This part ties a hand lever to the fixed head of a grease pump and lets the lever's pivot float. Datum: the rivet axis in the head's lug, which is 5.5 mm wide with a round end of 6 mm radius. The lever's rivet lies 57.5 mm in front, level with it at rest, between lever cheeks 9.6 mm apart inside. Both rivets are 5 mm and must turn freely.

The pull is 575 N at full pressure. The part swings 2.7 degrees, and the lever turns 25 degrees against it.

It must also stop the opening lever. Each lever cheek has a dent whose stop face lies 59 mm in front of the datum and 12 to 14 mm below it, and reaches in to 3.2 mm from the middle plane. The return spring puts about 100 N there. A 10.3 mm tube passes in the middle plane, its axis 20 mm below the datum. Quantity: 50,000 a year.

The load is a pull, so buckling doesn't arise and 1.5 mm S355 strip is ample: bearing on the rivets is 575 / (2 × 1.5 × 5) = 38 MPa. I fold the strip into a channel 8.9 mm wide. That leaves 0.2 mm a side over the lug and 0.35 mm a side inside the lever. The web joins both cheeks 13 mm above the rivet line, clear of the lug's round end.

The holes are 5.2 mm in eyes of 8.7 mm radius. At the lever's end each cheek runs down into a tail, 15 mm below the rivets, whose rear edge meets the dent. The cheeks stand 2.95 to 4.45 mm from the middle, so the dents overlap them by 1.25 mm, and the tube passes between and below the tails.

A progressive die blanks, pierces and bends it, with 1.5 mm inside radii; then it is zinc plated.

The part in CadQuery (millimetres):

```python
"""Link."""

import cadquery as cq

RIVET_HOLE = 5.2
LUG_PIN = (-4, 59)
TOP_PIN = (-61.5, 59)
SHEET = 1.5
LINK_W, LINK_BACK, LINK_EYE, LINK_TAIL = 8.9, 13, 8.7, 15
STOP_Y = -63


def link_cheek():
    """The link's side, about its rear rivet."""
    front, stop = TOP_PIN[0] - LUG_PIN[0], STOP_Y - LUG_PIN[0]
    rivets = [(0, 0), (front, 0)]
    side = cq.Workplane("YZ", origin=(-LINK_W, 0, 0))

    back = side.moveTo(front / 2, LINK_BACK / 2).rect(-front, LINK_BACK).extrude(2 * LINK_W)
    tail = (
        side.polyline([(front - LINK_EYE + 1, 0), (front - 6, -LINK_TAIL), (stop, -LINK_TAIL), (stop, 0)])
        .close()
        .extrude(2 * LINK_W)
    )
    tail = tail.edges("|X").edges(cq.selectors.NearestToPointSelector((0, front - 6, -LINK_TAIL))).fillet(1.5)
    tail = tail.edges("|X").edges(cq.selectors.NearestToPointSelector((0, stop, -LINK_TAIL))).fillet(0.8)
    eyes = side.pushPoints(rivets).circle(LINK_EYE).extrude(2 * LINK_W)

    cheek = back.union(eyes).union(tail)
    cheek = cheek.edges("|X").edges(cq.selectors.BoxSelector((-1, front + 1, -0.1), (1, -1, 0.1))).fillet(2)
    cheek = cheek.edges("|X").edges(cq.selectors.NearestToPointSelector((0, stop, -LINK_EYE))).fillet(0.8)
    return cheek.cut(side.pushPoints(rivets).circle(RIVET_HOLE / 2).extrude(2 * LINK_W))


def channel(width, top, bend):
    """A long bar with its two top edges rounded."""
    return (
        cq.Workplane("XY", origin=(0, 0, -20))
        .box(width, 160, top + 20, centered=(True, True, False))
        .edges("|Y")
        .edges(">Z")
        .fillet(bend)
    )


link = (
    channel(LINK_W, LINK_BACK, 2 * SHEET)
    .cut(channel(LINK_W - 2 * SHEET, LINK_BACK - SHEET, SHEET))
    .intersect(link_cheek())
)

result = link
```
